Inside a conical steel housing, a rotary mains switch needs a firm seat behind the control panel. Design the piece between switch and housing wall.

The datum is where the spindle's axis meets the outside of the wall. The wall is 0.5 mm thick, 65.8 mm in outside radius there, and widens upwards at 6.2°. The switch's mounting face must lie 14.5 mm behind the datum, square to the axis. A 10 mm neck stands forward from it, and its two M3 threads are 20 mm apart, level with the axis. Screws come through the panel from the front and pull on the switch. Two panel bosses, 6 mm across at their ends, reach 11.7 mm behind the datum round those screws; they must not bottom out.

The holder takes the screws' full clamping force for years, close to live tabs and in warm air. 50,000 per year.

The screws pull the switch forwards, so this piece works as a stiff bridge standing on the inside of the wall. It is a U-shaped channel: a 2.5 mm plate for the switch and two side walls that run forward and are cut to the cone. They square the switch to its axis although the wall curves and leans.

The plate's front lies 12 mm behind the datum. That leaves 0.3 mm beyond the panel's bosses, so the clamping force goes into the housing wall. The channel is 28.8 mm wide at the plate and clears both bosses. Holes of 3.4 mm pass the screws and one of 10.2 mm the neck.

PBT with 30% glass, in a V0 grade, creeps little under lasting clamp load and suits a place beside live tabs. It is injection moulded. The channel is open at top and bottom and drafted, so it needs no slides.

The part in CadQuery (millimetres):

```python
"""Switch holder."""

from math import atan, cos, degrees, radians, tan
import cadquery as cq

SHEET = 0.5
DRAFT = 1
CLEAR_3 = 3.4
Z_SHELL = 16
Z_RING = 127.5
SHELL_R0 = 63.4
SHELL_R1 = 75.5
SHELL_H = Z_RING - Z_SHELL
LEAN = degrees(atan((SHELL_R1 - SHELL_R0) / SHELL_H))
Z_KNOB = 38
PANEL_BOSS = 10
HOLDER_DEPTH = 12
HOLDER_T = 2.5
PANEL_BOSSES = [(side * PANEL_BOSS, 0) for side in (-1, 1)]


def on_shell(angle, z):
    """A frame on the shell's outside: z points out of it, y up along it."""
    turn = cq.Location((0, 0, 0), (0, 0, 1), angle + 90)
    return turn * cq.Location((0, -SHELL_R0 - (z - Z_SHELL) * tan(radians(LEAN)), z), (1, 0, 0), 90 + LEAN)


PANEL = on_shell(-90, Z_KNOB)

wall = SHEET / cos(radians(LEAN))
inside = (
    cq.Workplane("XZ")
    .polyline([(0, 0), (SHELL_R0 - wall, 0), (SHELL_R1 - wall, SHELL_H), (0, SHELL_H)])
    .close()
    .revolve(360, (0, 0), (0, 1))
)
inside = cq.Workplane(obj=inside.val().moved(PANEL.inverse * cq.Location((0, 0, Z_SHELL))))

x = PANEL_BOSS
slot = (
    cq.Workplane("XZ")
    .polyline([(-x - 4.4, -HOLDER_DEPTH), (x + 4.4, -HOLDER_DEPTH), (x + 4.6, 1), (-x - 4.6, 1)])
    .close()
    .extrude(20, both=True)
)
holder = (
    cq.Workplane("XY", origin=(0, 0, -HOLDER_DEPTH - HOLDER_T))
    .rect(2 * x + 14, 25)
    .extrude(HOLDER_DEPTH + HOLDER_T, taper=DRAFT)
    .cut(slot)
    .intersect(inside)
)
holder = (
    holder.faces("<Z")
    .workplane(origin=(0, 0, 0))
    .hole(2 * 5.1)
    .faces("<Z")
    .workplane(origin=(0, 0, 0))
    .pushPoints(PANEL_BOSSES)
    .hole(CLEAR_3)
)

result = holder
```
